Guests read a serving robot's message through this window. It covers a light matrix on the front and both sides of the head.
- Datum: the head's outline, 558 × 535 mm, bowed, with 200 mm corner radii; heights from the floor.
- Foot: stands on a ledge at 1,049 mm, flush with the outline, in front of a lip that starts 3 mm inside it.
- Top: a rim comes down on it at 1,090 mm, 6.5 mm inside the outline. The rim is hollow behind its 3 mm wall.
- Matrix: its face is 12.5 mm inside the outline, from 1,051 to 1,088 mm.
- At the back corners it ends against white cheeks on the rim, whose edges slant 25°.
- The text must show clearly when lit; the matrix should not show when dark.
- Knocks from dishes, daily wiping.
- 2,000 robots a year, one window each.

Smoked polycarbonate answers both wishes about light: bright text passes through, while the unlit matrix stays dark behind it. It also survives a knock from a plate that would crack acrylic.

The window is one moulded band, 41 mm high and 2.5 mm thick, so no joint crosses the text. The wall leans in 7 mm from foot to top. This meets the rim, and it also lets the band leave an upright mould without further draft. About 3 mm of air remains to the matrix at the top.

Its ends are cut at the cheeks' slant and square to the wall, which avoids a thin, brittle edge.

A gate mark on a clear, visible face would spoil it. Plastic therefore enters through three small tabs, 9 mm wide and 3 mm deep, inside the upper edge. They stand 2.2 mm inward, 0.8 mm short of the matrix. The gate marks on top are out of sight in the rim's hollow. The tabs themselves lie behind the top 3 mm of the smoked face, level with the matrix's top 1 mm.

The rim only rests on the band's top edge and can't back it. With the tabs alone, a wiping hand or a dish could push the edge in, and after 0.8 mm a tab would press on the matrix. A flange 1.5 mm thick therefore runs inward along the whole upper edge. It passes 0.5 mm above the matrix and ends 14.2 mm inside the outline, 0.3 mm short of the white wall that carries the matrix. There a push ends, with 0.5 mm left between tab and matrix. If the wall gives a little, the matrix moves with it. The tabs stay under the flange, because plastic would freeze too early in a gate only 1.5 mm thick.

CAD program (build123d, mm):

```python
"""Band window."""

import math
from build123d import *

HALF_LENGTH, HALF_WIDTH = 275, 267.5
END_R, SIDE_R, CORNER_R = 700, 900, 200
HEAD_NOSE = 8  # the head stands this much further forward
THIN = 2.5
ROOT_R = 0.6
BAND_Z = 1049
BAND_TOP = 1090
BAND_LEAN = 7
BAND_FLANGE = (14.2, 1.5)  # how far inside the outline it ends, and its thickness; the wall behind the matrix is at 14.5
BAND_END_X = -258
BAND_END_Y = 134.5
BAND_END_YAW = 24
BAND_END_LEAN = 25
GATE_TAB = (4.4, 9, 3)
GATE_TURN = 95
CUT = Mode.SUBTRACT
SIDES = (-1, 1)  # right, left


def sin(degrees):
    return math.sin(math.radians(degrees))


def cos(degrees):
    return math.cos(math.radians(degrees))


def tan(degrees):
    return math.tan(math.radians(degrees))


def path(rows, closed=True):
    """Lines and arcs through rows (x, y) or (x, y, corner radius)."""
    points, corners = [Vector(r[0], r[1]) for r in rows], []
    for k, (row, p) in enumerate(zip(rows, points)):
        if len(row) < 3:
            corners.append([p])
            continue
        a, b = (points[k - 1] - p).normalized(), (points[(k + 1) % len(rows)] - p).normalized()
        half = a.get_angle(b) / 2
        reach = row[2] / tan(half)
        corners.append([p + a * reach, p + (a + b).normalized() * (row[2] / sin(half) - row[2]), p + b * reach])
    edges = []
    for k, corner in enumerate(corners):
        if len(corner) == 3:
            edges.append(Edge.make_three_point_arc(*corner))
        if closed or k < len(rows) - 1:
            edges.append(Edge.make_line(corner[-1], corners[(k + 1) % len(rows)][0]))
    return edges


def shape(rows):
    """The face inside such a path."""
    area = sum(a[0] * b[1] - b[0] * a[1] for a, b in zip(rows, [*rows[1:], rows[0]]))
    return Face(Wire(path(rows if area > 0 else rows[::-1])))


def block(x=(-400, 400), y=(-400, 400), z=(-100, 1400)):
    return Solid.make_box(*(abs(b - a) for a, b in (x, y, z)), Plane((min(x), min(y), min(z))))


def rounded(width, height, radius, x=0, y=0):
    return shape([(x + a * width / 2, y + b * height / 2, radius) for a, b in ((1, -1), (1, 1), (-1, 1), (-1, -1))])


def plug(width, height, radius, z0, z1, draft=1.5, x=0, y=0):
    """A rounded block of that size at z0, which narrows toward z1 by its draft."""
    less = abs(z1 - z0) * tan(draft)
    return Solid.make_loft([(Pos(0, 0, z) * rounded(width - 2 * d, height - 2 * d, radius - d, x, y)).outer_wire() for z, d in ((z0, 0), (z1, less))], True)


def corner_centre(half_length):
    end, side = Vector(half_length - END_R, 0), Vector(0, HALF_WIDTH - SIDE_R)
    span, way = (side - end).length, (side - end).normalized()
    along = ((END_R - CORNER_R) ** 2 - (SIDE_R - CORNER_R) ** 2 + span**2) / (2 * span)
    return end + way * along + Vector(-way.Y, way.X) * math.sqrt((END_R - CORNER_R) ** 2 - along**2)


def plan(offset=0, nose=0):
    """The robot's outline from above: eight tangent arcs."""
    half = HALF_LENGTH + nose / 2
    c = corner_centre(half)
    a, b = math.degrees(math.asin(c.Y / (END_R - CORNER_R))), math.degrees(math.acos(c.X / (SIDE_R - CORNER_R)))
    arcs = [(half - END_R, 0, END_R, -a, a), (c.X, c.Y, CORNER_R, a, b), (0, HALF_WIDTH - SIDE_R, SIDE_R, b, 180 - b), (-c.X, c.Y, CORNER_R, 180 - b, 180 - a)]
    return Face(Wire([Edge.make_three_point_arc(*((nose / 2 + s * (x + (r + offset) * cos(t)), s * (y + (r + offset) * sin(t))) for t in (t0, (t0 + t1) / 2, t1)))
                      for s in (1, -1) for x, y, r, t0, t1 in arcs]))


HEAD = plan(nose=HEAD_NOSE)


def ring(outline, rows, filled=False):
    """A profile of rows (offset, z, radius) swept round an outline."""
    skin, lids = [], ([], [])
    for edge in outline.edges():
        start, way = edge @ 0, edge % 0
        turn = 1 if start.cross(way).Z > 0 else -1
        out = Vector(way.Y, -way.X) * turn
        across = Plane(start, out, out.cross(Vector(0, 0, 1)))
        for line in path(rows, not filled):
            if edge.geom_type == GeomType.LINE:
                skin.append(Face.extrude(across * line, way * edge.length))
            else:
                skin.append(Face.revolve(across * line, math.degrees(edge.length / edge.radius), Axis(edge.arc_center, (0, 0, turn))))
        for lid, row in zip(lids, (rows[0], rows[-1])):
            points = [edge @ t + (edge % t).cross(Vector(0, 0, turn * row[0])) + Vector(0, 0, row[1]) for t in (0, 0.5, 1)]
            lid.append(Edge.make_line(points[0], points[2]) if edge.geom_type == GeomType.LINE else Edge.make_three_point_arc(*points))
    return Solid(Shell(skin + [Face(Wire(lid)) for lid in lids if filled])).fix()


def behind_band(gap=0):
    """The wedge between the band's slanted ends, which are cut square to its wall."""
    right, left = (Pos(BAND_END_X, s * BAND_END_Y, BAND_Z) * Rot(0, 0, -s * BAND_END_YAW) * Rot(-s * BAND_END_LEAN, 0, 0) * block((-400, 600), (-s * gap, -s * 600), (-400, 400)) for s in SIDES)
    return right & left & block(z=(BAND_Z - 50, BAND_Z + 120))


GATE_TABS = [Pos(HALF_LENGTH + HEAD_NOSE - BAND_LEAN - THIN, 0, BAND_TOP),
             *(Pos(HEAD_NOSE / 2, s * (HALF_WIDTH - SIDE_R), BAND_TOP) * Rot(0, 0, s * GATE_TURN) * Pos(SIDE_R - BAND_LEAN - THIN, 0) for s in SIDES)]

flange_in, flange_t = BAND_FLANGE
flange_root = THIN + BAND_LEAN * (1 - flange_t / (BAND_TOP - BAND_Z))  # on the leaning wall's inner face

with BuildPart() as band:
    add(ring(HEAD, [(0, BAND_Z), (-BAND_LEAN, BAND_TOP), (-flange_in, BAND_TOP), (0.1 - flange_in, BAND_TOP - flange_t),
                    (-flange_root, BAND_TOP - flange_t, ROOT_R), (-THIN, BAND_Z)]))  # the flange keeps a push off the matrix
    add(behind_band(), mode=CUT)
    with Locations(GATE_TABS):  # under the rim's hollow
        add(plug(*GATE_TAB[:2], ROOT_R, 0, -GATE_TAB[2]))

result = band.part
```
